The open tub of a robotic pool cleaner carries everything else, 20,000 a year. Heights are from the pool floor, x (travel) and y from the centre. A sealed motor unit stands on four feet at (±26, ±112), its motor shafts leaving sideways at height 106 to turn drive shafts that run in the track carriers. Brush rollers of 53 mm radius turn at x ±198, height 53. Track carriers bolt to upright faces at y ±165, each with a 22 mm collar that enters the wall round the drive shaft, and with screws at x ±55, height 48, and x ±90, height 106. Two filters need inlets of 22 x 150 mm at x ±99. A flotation ring hangs on M4 screws at (±104, ±176), height 160.5. Handle pivots sit at height 210, each pulling 125 N upward. One turns in a bush with a 20 x 15 mm key; the other, on the cable's side, slides in a slot block with a 50 x 15 mm key and screws at x ±41. A lid closes the top, from height 175 at the ends to 223.5 at mid-side. A 13 mm cable with a 22 mm plug enters one side at height 158. Suction inside reaches 10 kPa, the shafts may shift only 0.3 mm, and water must drain when the tub is lifted. Two rubber flaps of 44 x 176 mm under the floor let it out and shut under suction; their 3.5 mm screws sit at x ±17, y 0 and ±60.

One ABS moulding, floor down, with a slide on each side for the ports and the ring's ledges. The outer side faces stay upright for the carriers. All draft is inside, so those walls thin from 4.5 mm at the floor to 2.9 mm at height 175; thicker cheeks bring them back to 4 mm at the pivots.

Suction is the hard load: 10 kPa on a floor of about 260 x 330 mm is some 860 N, which would bow a plain 3 mm floor and lift the motor unit. Two ribs, 24 mm high at x ±36, therefore cross the floor under the unit and climb both side walls as braces, making one frame. Ribs would hold water back, so six drain slots of 8 x 50 mm flank each.

The ends slope outward above the brushes, and their outside ribs still clear the fins by about 6 mm. The inlets have lips down to 11 mm above the pool floor, and spigots inside that locate the filters.

The model, in CadQuery:

```python
"""Hull."""

import math
from itertools import product as pairs
import cadquery as cq

WALL = 3
DRAFT = 0.6
SLOPE = math.tan(math.radians(DRAFT))
COVE, SMALL_COVE, RIB_COVE = WALL / 2, 1.25, 0.75   # inside corners of mouldings: between walls, thinner walls, and at ribs
BOTH = (1, -1)
CLEAR = 4.5
BOSS = 9
SMALL_PILOT, SMALL_CLEAR, SMALL_BOSS = 2.7, 3.8, 7  # for 3.5 tapping screws
HULL_Y, HULL_CORNER = 165, 34
FLOOR_Z, RIM_Z = 20, 175
FLOOR_TOP = FLOOR_Z + WALL
HULL_LEVELS = [(FLOOR_Z, 130), (70, 135), (122, 172), (RIM_Z, 180)]  # height, half length
SIDE_WALL = 4.5                                     # at the floor; it thins upward by the draft
ARCH_TOP, ARCH_R = 223.5, 244
HULL_RIB_Y = (-85, 0, 85)
INTAKE_X, INTAKE, INTAKE_TOP, INTAKE_LIP = 99, (22, 150), 34, 11
SPIGOT_WALL = 2.5
FLOOR_RIB_X, FLOOR_RIB_T, FLOOR_RIB_TOP = 36, 1.8, 47  # two ribs from wall to wall, under the motor unit
BRACE_T, BRACE_TOP, BRACE_REACH = 1.2, 120, (28, 4)  # they climb the side walls, and stand this far off them at the foot and at the top
DRAIN_BAR, DRAIN, DRAIN_Y = 5, (8, 50), (-60, 0, 60)  # a row of drains on either side of each rib
DRAIN_SCREW_X, FLAP_SCREW_Y = 17, (-60, 0, 60)
LUG_X = 104
LUG_Y = 176
LEDGE_Z = 160.5
PIVOT_Z, SLOT, BLOCK_SCREW_X = 210, (50, 15), 41
CHEEK_Y, CHEEK_Z, SCREW_RECESS = 166.5, 186, 11     # the side walls are thicker where the handle hangs
BUSH_KEY = (20, 15)
CABLE_Z = 158
GROMMET_HOLE = 23
DRIVE_Z = 106
CARRIER_SCREWS = ((55, 48), (90, 106))
BOX_FEET = [(sx * 26, sy * 112) for sx, sy in pairs(BOTH, BOTH)]


def quad(x, y):
    return [(sx * x, sy * y) for sx, sy in pairs(BOTH, BOTH)]


def at(spots, shape):
    return cq.Workplane("XY").pushPoints(spots).eachpoint(lambda loc: shape.val().moved(loc))


def turned(*profile):
    """A body of revolution about z, from (radius, z) corners."""
    return cq.Workplane("XZ").polyline(profile).close().revolve(360, (0, 0, 0), (0, 1, 0))


def peg(d, root, tip, slope=SLOPE):
    """A drafted boss or core pin along z that is d across at its tip."""
    return turned((0, root), (d / 2 + slope * abs(tip - root), root), (d / 2, tip), (0, tip))


def outline(w, l, r, z, x=0, y=0):
    """A rectangle with round corners, lying at height z."""
    plane = cq.Workplane("XY", origin=(x, y, z))
    if not r:
        return plane.rect(w, l).val()
    a, b = w / 2 - r, l / 2 - r
    return (
        plane.moveTo(a + r, -b)
        .lineTo(a + r, b).tangentArcPoint((-r, r))
        .lineTo(-a, b + r).tangentArcPoint((-r, -r))
        .lineTo(-a - r, -b).tangentArcPoint((r, -r))
        .lineTo(a, -b - r).tangentArcPoint((r, r))
        .close()
        .val()
    )


def lofted(outlines):
    return cq.Workplane(obj=cq.Solid.makeLoft(outlines, True))


def pad(w, l, r, root, tip, x=0, y=0, slope=SLOPE):
    """A drafted rib, pad or pocket along z that is w by l at its tip."""
    grow = slope * abs(tip - root)
    return lofted([outline(w + 2 * grow, l + 2 * grow, r and r + grow, root, x, y), outline(w, l, r, tip, x, y)])


def coved(r, z, shape):
    """A wall, rib or boss that stands on the plane at z, with its root rounded."""
    depth = -math.copysign(1, shape.val().Center().z - z)
    floor = cq.Workplane("XY", origin=(0, 0, z)).rect(600, 600).extrude(depth)
    root = cq.selectors.BoxSelector((-299, -299, z - 0.01), (299, 299, z + 0.01))
    return floor.union(shape).edges(root).fillet(r).cut(floor)


def side(sign, shape):
    """Carries a shape to the left (1, +y) or right (-1, -y) side; it is drawn with x along the tub, y up and z as the distance from the middle plane."""
    return shape.rotate((0, 0, 0), (1, 0, 0), 90).rotate((0, 0, 0), (0, 0, 1), 90 + 90 * sign)


SPIGOT = (INTAKE[0] + 2 * SPIGOT_WALL, INTAKE[1] + 2 * SPIGOT_WALL, 4 + SPIGOT_WALL)


def inner_side(z):
    """Distance of the side wall's inner face from the middle plane."""
    return HULL_Y - SIDE_WALL + SLOPE * (z - FLOOR_TOP)


def hull_body(wall=0.0):
    """The tub, taken up past the arch; with a wall, the room inside it."""
    share = wall / WALL
    levels = [(FLOOR_Z + wall, HULL_LEVELS[0][1] + wall / 10)] + [(z + wall / 3, x) for z, x in HULL_LEVELS[1:]] + [(ARCH_TOP + 5, HULL_LEVELS[-1][1] + 1)]
    return lofted([outline(2 * (x - 1.1 * wall), 2 * (HULL_Y + share * (inner_side(z) - HULL_Y)), HULL_CORNER - wall, z) for z, x in levels])


def under_rim():
    """All that lies under the seam between hull and lid."""
    return (
        cq.Workplane("XZ")
        .moveTo(0, RIM_Z - 120).rect(600, 240).extrude(300, both=True)
        .moveTo(0, ARCH_TOP - ARCH_R).circle(ARCH_R).extrude(300, both=True)
    )


def hull_ports(s):
    """The holes in one side wall: drive shaft, carrier screws and handle pivot; on the right also cable and slot block."""
    holes = [(0, DRIVE_Z, 22.2)] + [(k * x, z, CLEAR) for k in BOTH for x, z in CARRIER_SCREWS]
    if s < 0:
        holes += [(0, CABLE_Z, GROMMET_HOLE)] + [(k * BLOCK_SCREW_X, PIVOT_Z, SMALL_CLEAR) for k in BOTH]
    w, h = SLOT if s < 0 else BUSH_KEY
    cuts = pad(w + 0.2, h + 0.2, h / 2 - 0.5, CHEEK_Y + 1, HULL_Y - 5, 0, PIVOT_Z)
    for x, z, d in holes:
        cuts.add(at([(x, z)], peg(d, CHEEK_Y + 1, HULL_Y - 5)))
    if s < 0:
        cuts.add(at([(k * BLOCK_SCREW_X, PIVOT_Z) for k in BOTH], peg(SCREW_RECESS, CHEEK_Y + 1, HULL_Y)))
    return side(s, cuts)


def hull_room():
    """The room inside the hull. Ribs and braces make one frame of floor and side walls, so that the pump's suction can't lift the motor unit out of line with the drive shafts."""
    rims = [(BRACE_T + 2 * SLOPE * (BRACE_TOP - z), HULL_Y - inner_side(z) + reach, z) for z, reach in zip((FLOOR_TOP, BRACE_TOP), BRACE_REACH)]
    brace = lofted([outline(t, 2 * deep, 0, z) for t, deep, z in rims])
    rib = coved(RIB_COVE, FLOOR_TOP, pad(FLOOR_RIB_T, 2 * inner_side(FLOOR_TOP), 0, FLOOR_TOP, FLOOR_RIB_TOP))

    def is_root(e):
        """Whether an edge is one where a brace meets the side wall."""
        return (
            abs(abs(e.Center().x) - FLOOR_RIB_X) < WALL
            and e.Length() > WALL
            and all(abs(v.Y) > inner_side(v.Z) - 0.01 for v in e.Vertices())
        )

    return (
        hull_body(WALL)
        .cut(at(quad(FLOOR_RIB_X, HULL_Y), brace))
        .faces("<Z").edges().fillet(COVE)
        .edges().filter(is_root).fillet(RIB_COVE)
        .cut(at([(FLOOR_RIB_X, 0), (-FLOOR_RIB_X, 0)], rib))
    )


(low, near), (high, far) = HULL_LEVELS[1:3]
room = hull_room()
fin = (
    cq.Workplane("XZ")
    .polyline([(near - 3, low - 14), (far + 0.8, high + 6), (near - 3, high + 6)])
    .close()
    .extrude(100, both=True)
)
drain_screws = [(s * DRAIN_SCREW_X, y) for s in BOTH for y in FLAP_SCREW_Y]
drains = [(s * FLOOR_RIB_X + k * (DRAIN_BAR + DRAIN[0]) / 2, y) for s, k, y in pairs(BOTH, BOTH, DRAIN_Y)]

hull = hull_body().faces("<Z").edges().fillet(COVE + WALL)
for s in BOTH:
    hull = hull.union(side(s, pad(270, 50, 0, HULL_Y, CHEEK_Y, 0, CHEEK_Z + 25, slope=3)))
hull = hull.intersect(under_rim())
ribs = at([(0, y) for y in HULL_RIB_Y], pad(80, 1.6, 0, high + 8, low - 16, 150).intersect(fin))
hull = hull.union(ribs).union(ribs.rotate((0, 0, 0), (0, 0, 1), 180))
hull = hull.union(peg(14, FLOOR_Z, INTAKE_LIP))  # well for the gate
hull = hull.cut(room).cut(peg(8, FLOOR_TOP + 1, INTAKE_LIP + WALL))

# intakes with their lips, and the spigots that locate the filters
intakes = [(INTAKE_X, 0), (-INTAKE_X, 0)]
for root, tip in ((FLOOR_TOP, INTAKE_TOP), (FLOOR_Z, INTAKE_LIP)):
    hull = hull.union(at(intakes, coved(SMALL_COVE, root, pad(*SPIGOT, root, tip))))
for z in (INTAKE_TOP + 1, INTAKE_LIP - 1):
    hull = hull.cut(at(intakes, pad(*INTAKE, 4, z, FLOOR_Z)))

# drains with the bosses for their flaps, and cups for the feet of the motor unit
cup = turned((BOSS / 2 + 0.2, FLOOR_TOP), (7, FLOOR_TOP), (6.8, FLOOR_TOP + 4), (BOSS / 2 + 0.9, FLOOR_TOP + 4), (BOSS / 2 + 0.3, FLOOR_TOP + 3))
hull = (
    hull.union(at(drain_screws, peg(SMALL_BOSS, FLOOR_TOP, FLOOR_TOP + 10)))
    .union(at(BOX_FEET, cup))
    .cut(at(drain_screws, peg(SMALL_PILOT, FLOOR_Z, FLOOR_TOP + 8.5)))
    .cut(at(BOX_FEET, peg(CLEAR, FLOOR_TOP, FLOOR_Z)))
    .cut(at(drains, pad(*DRAIN, 3, FLOOR_TOP, FLOOR_Z)))
)

# notched ledges for the flotation ring, whose gussets keep the nuts from turning
ledge = pad(20, 3, 0, HULL_Y, LUG_Y + 6, 0, -1.6)
for s in BOTH:
    ledge = ledge.union(lofted([outline(2.4, 14, 0, HULL_Y, s * 4.8, -9), outline(2, 2, 0, LUG_Y + 4, s * 4.8, -2)]))
ledge = ledge.cut(pad(CLEAR, 5, 0, LUG_Y + 7, LUG_Y - 2.5, 0, -1.5))
ledges = at([(k * LUG_X, LEDGE_Z) for k in BOTH], ledge)
for s in BOTH:
    hull = hull.union(side(s, ledges))
for s in BOTH:
    hull = hull.cut(hull_ports(s))

result = hull
```
